Design the piece that joins the last two joints of a robot arm. The joints' axes cross at right angles: the pitch axis is z, the roll axis x. At z = 40 mm it bolts to a turning flange with the ISO 9409-1-50-4-M6 face, its dowel toward +x. At x = 63 it receives the roll joint's cartridge, which has an 84 mm spigot 15 mm long with four radial M4 threads 10 mm in, and behind it a 66 mm body that ends 55 mm from the mouth. A guard with a 94.6 mm bore slips over the mouth and is held by two M4 screws at ±y, 10 mm back. Two leads come through the flange's middle, and 260 mm of slack must lie inside. The forearm begins at z = 55 and the piece swings past it. The pitch brake slips at 48 Nm. It works outdoors in ash; four a year.

A closed, hollow shape with two crossing seats suits a sand casting in A356 round one core, with 3.5 mm walls. The mouth is bored to 84 mm and is 94 mm outside, so the wall there is 5 mm. Behind it the body narrows to 76 mm, and the room runs on to x = −34, where the slack lead lies in a turn behind the cartridge. At that narrowing the room's cone widens from 69 to 80 mm between x = 37.5 and x = 43. It runs parallel to the outer cone, 5 mm nearer the mouth at 45°, which leaves 5 × cos 45° = 3.5 mm. A gentler cone, between 35 and 44, would leave only 2.5 mm all round at x = 36, too thin to fill reliably in sand.

The flange's pad is 68 mm across, with a 3 mm spigot, a dowel hole and a 12 mm way for the leads. At 48 Nm each of its four screws, on a 25 mm radius, answers for 48 / 0.025 / 4 = 480 N.

Those screws must go in from inside. Four 12 mm holes in the far wall, in line with them, let screw and key through. They also cut flat seats that leave 6 mm under each head. The holes have to be plugged afterwards against ash.

The part in CadQuery (millimetres):

```python
"""Wrist housing."""

import cadquery as cq

SUNK_HEAD = 2.24  # ISO 10642: head over thread diameter
LEAD = 0.5  # lead-in chamfer
FLANGE_L = 78
LINK_WALL = 3.5
LINK_GAP = 0.5
CAST_STOCK = 2
TOOL_PILOT_R, TOOL_BOLT_R, TOOL_DOWEL = 15.75, 25, 6  # ISO 9409-1-50-4-M6
WRIST_R, WRIST_PAD, WRIST_PAD_R, WRIST_BACK = 47, 40, 34, 34

# the small cartridge
SEAT, SEAT_DEPTH, SCREW, SCREW_Z, BACK_R, FLANGE_TOP = 42, 15, 4, 10, 33, 15

M4_CLEARANCE, M6_CLEARANCE = 4.5, 6.6  # ISO 273 medium
WRIST_FLOOR, SPIGOT_H, CABLE_WAY, KEY_WAY, KEY_WALL = WRIST_PAD - 6, 3, 12, 12, 4
NOSE = FLANGE_L - FLANGE_TOP


def turned(points, corner, r):
    """An (x, radius) outline with one rounded corner, revolved about x."""
    profile = (
        cq.Sketch()
        .polygon([*points, points[0]])
        .vertices(cq.selectors.NearestToPointSelector((*corner, 0)))
        .fillet(r)
    )
    return cq.Workplane("XY").placeSketch(profile).revolve(360, (0, 0, 0), (1, 0, 0))


def wrist_skin():
    body = BACK_R + 1.5 + LINK_WALL
    corner = (-WRIST_BACK - 4, body)
    points = [
        (-WRIST_BACK - 5.5, 0),
        (NOSE - LINK_GAP, 0),
        (NOSE - LINK_GAP, WRIST_R),
        (NOSE - 18, WRIST_R),
        (NOSE - 27, body),
        corner,
    ]
    pad = cq.Workplane("XY").circle(WRIST_PAD_R).extrude(WRIST_PAD, both=True)
    return turned(points, corner, 20).union(pad)


def wrist_room():
    body = BACK_R + 1.5
    corner = (-WRIST_BACK, body)
    points = [
        (-WRIST_BACK - 1.5, 0),
        (NOSE + 1, 0),
        (NOSE + 1, SEAT - CAST_STOCK),
        (NOSE - 20, SEAT - CAST_STOCK),
        (NOSE - 25.5, body),  # its cone is parallel to the skin's, LINK_WALL inside it
        corner,
    ]
    pad = (
        cq.Workplane("XY", origin=(0, 0, KEY_WALL - WRIST_PAD))
        .circle(WRIST_PAD_R - LINK_WALL)
        .extrude(WRIST_PAD - KEY_WALL + WRIST_FLOOR - 1.6)
    )
    return turned(points, corner, 16).union(pad)


def socket():
    """The H7 seat of the cartridge."""
    return (
        cq.Workplane("XY")
        .polyline([
            (NOSE + 1, 0),
            (NOSE + 1, SEAT + LEAD),
            (NOSE - LINK_GAP, SEAT + LEAD),
            (NOSE - LINK_GAP - LEAD, SEAT),
            (NOSE - SEAT_DEPTH, SEAT),
            (NOSE - SEAT_DEPTH, 0),
        ])
        .close()
        .revolve(360, (0, 0, 0), (1, 0, 0))
    )


def socket_screw():
    """A countersunk clearance hole, from the top of the nose down into the seat."""
    head, hole, top = SUNK_HEAD * SCREW / 2, M4_CLEARANCE / 2, WRIST_R + 0.1
    return (
        cq.Workplane("XZ", origin=(NOSE - SCREW_Z, 0, 0))
        .polyline([(0, top), (head, top), (hole, top - head + hole), (hole, SEAT - 1), (0, SEAT - 1)])
        .close()
        .revolve(360, (0, 0, 0), (0, 1, 0))
    )


spigot = cq.Workplane("XY", origin=(0, 0, WRIST_PAD)).circle(TOOL_PILOT_R - 0.02).extrude(SPIGOT_H)
part = wrist_skin().union(spigot).cut(wrist_room()).cut(socket())

# Through the far pad, where plugs close them; they end as the screws' seats.
key_ways = (
    cq.Workplane("XY", origin=(0, 0, -WRIST_PAD))
    .polarArray(TOOL_BOLT_R, 45, 360, 4)
    .circle(KEY_WAY / 2)
    .extrude(WRIST_PAD + WRIST_FLOOR)
)
part = part.cut(key_ways)

# the tool's bolts and dowel
pad_face = cq.Workplane("XY", origin=(0, 0, WRIST_PAD))
bolts = pad_face.polarArray(TOOL_BOLT_R, 45, 360, 4).circle(M6_CLEARANCE / 2).extrude(-8)
dowel = pad_face.center(TOOL_BOLT_R, 0).circle((TOOL_DOWEL + 0.05) / 2).extrude(-8)
part = part.cut(bolts).cut(dowel)

# the cable's way through the spigot, with a chamfered mouth
spigot_top = WRIST_PAD + SPIGOT_H
cable_way = (
    cq.Workplane("XZ")
    .polyline([
        (0, spigot_top),
        (CABLE_WAY / 2 + 1, spigot_top),
        (CABLE_WAY / 2, spigot_top - 1),
        (CABLE_WAY / 2, spigot_top - 11),
        (0, spigot_top - 11),
    ])
    .close()
    .revolve(360, (0, 0, 0), (0, 1, 0))
)
part = part.cut(cable_way)

# the four screws that hold the cartridge
for angle in (45, 135, 225, 315):
    part = part.cut(socket_screw().rotate((0, 0, 0), (1, 0, 0), angle))

# the guard's two M4 threads, at their major diameter
guard = cq.Workplane("XZ").center(NOSE - SCREW_Z, 0).circle(4 / 2).extrude(WRIST_R + 1, both=True)
part = part.cut(guard)

result = part
```
